Both rods of a small vacuum pump ride on one 4 mm throw and shake it at 1400 rpm; a weight on the same shaft must oppose them with about 2.0 kg·mm. It sits on a 31.5 mm spacer, and from that face upward the 12 mm shaft continues for 10.5 mm, with a 4 mm wide key that reaches 7.5 mm from the axis and points towards the throw, while an M5 screw in the shaft's end, with an 18 mm washer, has to press the weight and the bearings below it together. A rod passes 0.8 mm under the face, the crankcase walls leave a radius of 43 mm and the lid is 29.5 mm above; the yearly need is 1,500.

What counts here is mass times offset. A plain round disc, bored off its centre, gives that by turning alone, apart from the broached keyway. Free-cutting steel suits such a part, and zinc plating protects it.

The disc is 56 mm across and 12 mm thick, which as a solid weighs π/4 × 5.6² × 1.2 × 7.85 = 232 g. Its centre lies 8.5 mm from the shaft, opposite the throw, so it supplies 232 g × 8.5 mm = 1.97 kg·mm. The bore sits on the shaft's axis and takes nothing from that. At 1400 rpm this makes 0.00197 × 146.6² = 42 N.

The disc sweeps 28 + 8.5 = 36.5 mm, 6.5 mm clear of the walls. Its flat underside keeps off the rod. At 12 mm thick it stands 1.5 mm past the shaft's end, so the washer presses on the weight before it can touch the shaft.

The part in FreeCAD (millimetres):

```python
"""Counterweight."""

import FreeCAD as App
import Part
from FreeCAD import Vector

SHAFT_D = 12
KEY_W = 4
KEYWAY_TO = 7.8
WEIGHT_D, WEIGHT_T, WEIGHT_OFFSET = 56, 12, 8.5


def keyed_bore(length):
    bore = Part.makeCylinder(SHAFT_D / 2, length)
    keyway = Part.makeBox(KEYWAY_TO, KEY_W, length, Vector(0, -KEY_W / 2, 0))
    return bore.fuse(keyway).removeSplitter()


weight = Part.makeCylinder(WEIGHT_D / 2, WEIGHT_T, Vector(-WEIGHT_OFFSET, 0, 0))
weight = weight.cut(keyed_bore(WEIGHT_T))

result = weight
Part.show(result)
```
